- Floor of a vibrating bowl that feeds small screws or plastic plugs up a spiral track.
- It lies on a flat, round drive disc, 380 mm across, and is clamped by one M12 bolt on the axis.
- The 2 mm outer wall that stands on it is a spiral of two half turns. One has an inner radius of 196 mm about a point 6 mm to the left of the axis. The other has 208 mm about a point 6 mm to the right. They meet on the left.
- The walls, a central cone and four straps at the disc's edge are welded to it.
- Load: 6 kg of pieces, shaken at about 50 Hz.
- 60 a year. No rust or paint may reach the pieces.

A round floor would either stick out past the spiral or fall short of it. I let the outline follow the wall's outer face: a half disc of 198 mm radius and one of 210 mm, each about its own centre. They run together on the left and leave a 24 mm step on the right, where the spiral opens. The wall can then be welded from outside along a flush edge.

Stainless 304 needs no coating, and I take it 3 mm thick. The floor reaches 2 to 26 mm past the drive disc, so it has to be stiff by itself there, and the welds should not pull it out of flat. Laser cutting gives the two-radius outline without tooling. The only hole is 13.5 mm for the bolt.

The part in CadQuery (millimetres):

```python
"""Bowl floor."""

import cadquery as cq

BOWL_FLOOR_T, BOWL_T = 3, 2
SPIRAL_R = 196
SPIRAL_WIDEN = 24
CLEAR = {4: 4.5, 5: 5.5, 6: 6.6, 8: 9, 10: 11, 12: 13.5}


def wall_r(k):
    return SPIRAL_R + k * SPIRAL_WIDEN / 2


r0, r1 = wall_r(0) + BOWL_T, wall_r(1) + BOWL_T
shift = SPIRAL_WIDEN / 4

result = (
    cq.Workplane("XY")
    .moveTo(-shift - r0, 0)
    .threePointArc((-shift, -r0), (-shift + r0, 0))
    .lineTo(shift + r1, 0)
    .threePointArc((shift, r1), (-shift - r0, 0))
    .close()
    .extrude(-BOWL_FLOOR_T)
    .faces(">Z")
    .workplane(origin=(0, 0, 0))
    .hole(CLEAR[12])
)
```
